When an insulator string goes slack, this part must stop the ball of one unit from dropping to the socket's mouth and sliding out. Distances are from the socket's axis and heights from its floor. A seated ball, 31.8 to 33.3 mm across and 12.1 to 13.4 high, has its underside at least 9 mm up; the mouth's roof is at 15.3 mm, and the top of the smallest ball must stay 1.5 mm above it. Opposite the mouth a way 30.5 mm wide and 7 high leads to two rounded jambs, 16 mm apart at 23 mm, then to a 17 × 10.5 mm window in a boss that ends at 32.8 mm. The part goes in by the mouth, is drawn toward the window with a hand tool at 25 to 250 N to free the ball, and must never come out by itself. Outdoors, 500,000 a year.

One springy piece can be the lock, the detent and its own stop. It is bent as a W from half-hard 304 flat wire, 1.5 × 5.5 mm, which needs no coating. Standing 5.5 mm high, it holds the top of the smallest ball 5.5 + 12.1 − 15.3 = 2.3 mm above the mouth's roof, and it stays clear of a seated ball.

The outer legs have humps 20.5 mm wide when locked, so each side gives 2.25 mm more as it passes the jambs. Each outer leg is bent 3.5° wider at its foot than it sits, which adds 30.4 × tan 3.5° = 1.9 mm of spring and presses it on its jamb. The model shows the clip free, 20.5 + 2 × 1.9 = 24.2 mm wide at the humps. The pull is estimated at about 60 N, to be tested; with legs bent only to touch the jambs, the clip would sit loose and need only about half of that, close to the 25 N limit. The feet are 23 mm wide and stop at the jambs after 30 mm, when they lie just outside the largest ball's radius. Tips turned outward hook behind the jambs and stop the clip leaving by the mouth.

The middle forms an eye, 5 mm inside, that ends flush with the boss and takes a hook or pliers. The other bends have inside radii of 1.5 mm, one wire thickness.

The model, in build123d:

```python
"""Clip, drawn free, in its locked place; there the jambs hold each outer leg 3.5 degrees narrower.

x runs from the socket's axis toward the window. z runs from the insulator's rim plane, so the socket's floor
is at FLOOR_Z, 126.4; the clip is drawn at mid-height in its way, 0.75 above the floor.
"""

from math import acos, degrees
from build123d import *

SPACING = 146
BALL_H = 12.8
BALL_END = -10
ROOM_H = 22.4
SEAT_Z = BALL_END + BALL_H + SPACING
FLOOR_Z = SEAT_Z - ROOM_H
GUIDE_H = 7
JAMB_X = 23
JAMB_GAP = 16
WINDOW_Z = FLOOR_Z + GUIDE_H / 2
CLIP_T, CLIP_W, CLIP_R = 1.5, 5.5, 1.5
EYE_X, EYE_D, STEM_GAP = 28.5, 5, 0.5  # the eye ends flush with the boss, with room for pliers or a hook
FOOT_X, FOOT_W = -12, 23  # the feet reach under the ball, and keep the drawn clip captive
WAIST_X, WAIST_W = -6.5, 15  # the jambs lie here when it is drawn
HUMP_X, HUMP_W = 18.4, 20.5  # the jambs squeeze the humps as it unlocks
TIP_L, TIP_ANGLE = 0.5, 80  # the tips hook behind the jambs, so it cannot leave by the mouth
LEG_FREE = 3.5  # each outer leg is bent so many degrees wider than it sits, and presses on its jamb
MID_R, OUT_R = CLIP_R + CLIP_T / 2, CLIP_R + CLIP_T
NOTCH = Vector(JAMB_X, JAMB_GAP / 2 + CLIP_R)
TIP = NOTCH + Vector(TIP_L, -MID_R).rotate(Axis.Z, TIP_ANGLE)
LEG = [*[(x, STEM_GAP / 2 + OUT_R, -MID_R) for x in (EYE_X - EYE_D, FOOT_X + 2)],
       (FOOT_X, FOOT_W / 2 - OUT_R, -MID_R), (WAIST_X, WAIST_W / 2 + CLIP_R, MID_R),
       (HUMP_X, HUMP_W / 2 - OUT_R, -MID_R), (NOTCH.X, NOTCH.Y, MID_R), (TIP.X, TIP.Y, 0)]
# So far the leg lies as its jamb holds it; from the waist on, it swings out about the foot to its free shape
FOOT = Vector(FOOT_X, FOOT_W / 2 - OUT_R)
SWUNG = [(FOOT + (Vector(x, y) - FOOT).rotate(Axis.Z, LEG_FREE), r) for x, y, r in LEG[3:]]
LEG[3:] = [(centre.X, centre.Y, r) for centre, r in SWUNG]
CLIP_LINE = [*[(x, -y, r) for x, y, r in reversed(LEG)], (EYE_X, 0, (EYE_D + CLIP_T) / 2), *LEG]


def tangents(rounds):
    """The straight run from each round to the next, as its two ends."""
    runs = []
    for (*a, ra), (*b, rb) in zip(rounds, rounds[1:]):
        span = Vector(b) - Vector(a)
        left = span.normalized().rotate(Axis.Z, degrees(acos((rb - ra) / span.length)))
        runs.append((Vector(a) - left * ra, Vector(b) - left * rb))
    return runs


def contour(rounds):
    """Lines and arcs along a row of rounds, from its first corner to its last."""
    runs = tangents(rounds)
    with BuildLine() as path:
        for (start, end), (onward, _) in zip(runs, runs[1:]):
            Line(start, end)
            if end != onward:
                TangentArc(end, onward, tangent=end - start)
        Line(*runs[-1])
    return path.wire()


path = Pos(0, 0, WINDOW_Z) * contour(CLIP_LINE)
with BuildPart() as clip:
    with BuildSketch(Plane(path @ 0, x_dir=(0, 0, 1), z_dir=path % 0)):
        Rectangle(CLIP_W, CLIP_T)
    sweep(path=path)

result = clip.part
```
